A steel shaft, 10 mm square, turns the live contact arm of each switch pole. Between them goes an insulating carrier, of which this is the main half. Measure from the shaft's axis and the arm's middle plane.

The 6 mm arm has a Ø22.2 bore, a Ø31 eye and, square to its length, two heels at least 20 mm out. It turns 8° either way against a Ø13 spring, centred 24 mm out and 19 mm long in mid-swing, which gives up to 84 N. If a tip welds, the carrier must strike a heel after 13°; allow the coil's starting pull, 345 N × 24.2 mm = 8.3 N m.

A cheek closes the other side, 3.2 mm from the plane, with a socket Ø18.2 and 6.2 deep. Poles repeat every 30 mm; barriers have Ø23 holes. Nearest fixed boss: 39.9 mm out. Creepage to the shaft: at least 6.3 mm. 6,000 a year, beside arcs.

Arm and shaft are at different potentials beside an arc, so the carrier is BMC, compression-moulded: it insulates and does not melt.

A Ø22 hub carries the arm, and a 10.1 mm square hole takes the shaft. The hub continues as a sleeve to 15 mm from the middle plane, half the pole pitch, and covers the shaft as far as the next pole. On the other side a Ø18 spigot, 6 mm long, enters the cheek's socket. The seam from arm to shaft thus runs nearly 2 mm inward and 6 along, more than the 6.3 asked.

The cheek is 6 mm thick and reaches 35 mm out. Its pocket, 15 × 19 mm and 3.5 deep, holds the spring's side that stands out of the arm.

Behind the eye a rim from radius 15.9 to 20 begins 13° from each heel. At 18 mm, 8.3 N m gives 460 N on 4.1 × 5.8 mm, or 19 MPa before shock.

The part in FreeCAD (millimetres):

```python
"""Contact carrier."""

import math

import FreeCAD as App
import Part
from FreeCAD import Vector

POLE_PITCH = 30
DRAFT = 0.6
PLAY = 0.1
WIPE = 8
ARM_T = 6
ARM_EYE = 31
ARM_HEEL = 20
SQUARE, HUB, SPIGOT = 10, 22, 18
SQUARE_HOLE = SQUARE + PLAY
CHEEK_T, CHEEK_REACH, CHEEK_HALF, CHEEK_CORNER, CHEEK_DRAFT, SIDE_PLAY = 6, 35, 15, 6, 1, 0.2
CHEEK_W = ARM_T / 2 + SIDE_PLAY
SPIGOT_L = 6
LOST_MOTION = WIPE + 5  # then the carrier's rim strikes the arm's heel and breaks a welded tip free
SPRING_R = 24
SPRING_WINDOW = (13.4, 19)
SPRING_POCKET = 15
CONTACT_SPRING = {"wire": 1.5, "outer": 13, "active_coils": 5, "free_length": 28, "fitted_length": 15}
UP, DOWN = Vector(0, 0, 1), Vector(0, 0, -1)


def polar(radius, angle, aside=0):
    """The point at radius along a ray, and aside to its left."""
    c, s = math.cos(math.radians(angle)), math.sin(math.radians(angle))
    return radius * c - aside * s, radius * s + aside * c


def inset(length, draft):
    """How far a drafted face leans in over a length."""
    return length * math.tan(math.radians(draft))


def drafted_round(diameter, z, length, direction):
    r = diameter / 2
    return Part.makeCone(r, r - inset(length, DRAFT), length, Vector(0, 0, z), direction)


def drafted_block(x, length, width, z, height, draft):
    """A block centred on (x, 0) that narrows from z towards z + height."""
    wires = []
    for level, lean in ((z, 0), (z + height, inset(abs(height), draft))):
        a, b = length / 2 - lean, width / 2 - lean
        corners = [(x - a, -b), (x + a, -b), (x + a, b), (x - a, b), (x - a, -b)]
        wires.append(Part.makePolygon([Vector(px, py, level) for px, py in corners]))
    return Part.makeLoft(wires, True, True)


def sector(inner, outer, start, end, z, lean=0):
    """The outline of a ring's sector, drawn in by lean on all sides."""
    def arc(radius):
        along = math.sqrt(radius**2 - lean**2)
        points = polar(along, start, lean), polar(radius, (start + end) / 2), polar(along, end, -lean)
        return [Vector(x, y, z) for x, y in points]

    a, b = arc(inner + lean), arc(outer - lean)
    return Part.Wire([
        Part.Arc(*b).toShape(),
        Part.makeLine(b[2], a[2]),
        Part.Arc(a[2], a[1], a[0]).toShape(),
        Part.makeLine(a[0], b[0]),
    ])


def cheek():
    """The drafted cheek, its sides swept by a leaning line that follows the outline."""
    lean = inset(CHEEK_T, CHEEK_DRAFT)

    def slant(x, y, facing):
        dx, dy = polar(lean, facing)
        return Part.makeLine(Vector(x, y, CHEEK_W), Vector(x - dx, y - dy, CHEEK_W + CHEEK_T))

    # where the round heel meets the straight sides
    neck = math.sqrt(ARM_HEEL**2 - CHEEK_HALF**2)
    angle = math.degrees(math.asin(CHEEK_HALF / ARM_HEEL))
    corner_x, corner_y = CHEEK_REACH - CHEEK_CORNER, CHEEK_HALF - CHEEK_CORNER
    # in order around the outline
    sides = [
        slant(neck, CHEEK_HALF, angle).revolve(Vector(0, 0, 0), UP, 360 - 2 * angle),
        slant(neck, -CHEEK_HALF, -angle).revolve(Vector(neck, -CHEEK_HALF, 0), UP, angle - 90),
        slant(neck, -CHEEK_HALF, -90).extrude(Vector(corner_x - neck, 0, 0)),
        slant(corner_x, -CHEEK_HALF, -90).revolve(Vector(corner_x, -corner_y, 0), UP, 90),
        slant(CHEEK_REACH, -corner_y, 0).extrude(Vector(0, 2 * corner_y, 0)),
        slant(CHEEK_REACH, corner_y, 0).revolve(Vector(corner_x, corner_y, 0), UP, 90),
        slant(corner_x, CHEEK_HALF, 90).extrude(Vector(neck - corner_x, 0, 0)),
        slant(neck, CHEEK_HALF, 90).revolve(Vector(neck, CHEEK_HALF, 0), UP, angle - 90),
    ]
    caps = []
    for z in (CHEEK_W, CHEEK_W + CHEEK_T):
        rim_edges = [
            e for f in sides for e in f.Edges
            if not e.Degenerated and abs(e.BoundBox.ZMin - z) < 0.01 and abs(e.BoundBox.ZMax - z) < 0.01
        ]
        caps.append(Part.Face(Part.Wire(rim_edges)))
    shell = Part.Shell(sides + caps)
    shell.sewShape()
    return Part.Solid(shell)


def carrier_side():
    """A cheek with the spring's pocket, and a sleeve that insulates the shaft as far as the barrier."""
    sleeve = drafted_round(HUB, CHEEK_W, POLE_PITCH / 2 - CHEEK_W, UP)
    pocket_depth = CONTACT_SPRING["outer"] / 2 - CHEEK_W + SIDE_PLAY
    pocket = drafted_block(SPRING_R, SPRING_POCKET, SPRING_WINDOW[1], CHEEK_W, pocket_depth, DRAFT)
    return cheek().fuse(sleeve).removeSplitter().cut(pocket)


hub = drafted_round(HUB, CHEEK_W, 2 * CHEEK_W, DOWN)

# the rim behind the arm's eye
rim_size = (ARM_EYE / 2 + 2 * SIDE_PLAY, ARM_HEEL, 90 + LOST_MOTION, 270 - LOST_MOTION)
rim = Part.makeLoft(
    [sector(*rim_size, CHEEK_W), sector(*rim_size, CHEEK_W - ARM_T, inset(ARM_T, DRAFT))], True, True
)

spigot = drafted_round(SPIGOT, -CHEEK_W, SPIGOT_L, DOWN)

carrier = carrier_side().fuse(hub).fuse(rim).fuse(spigot).removeSplitter()
for height in (POLE_PITCH / 2, -POLE_PITCH / 2):
    carrier = carrier.cut(drafted_block(0, SQUARE_HOLE, SQUARE_HOLE, CHEEK_W, height, -DRAFT))

result = carrier
Part.show(result)
```
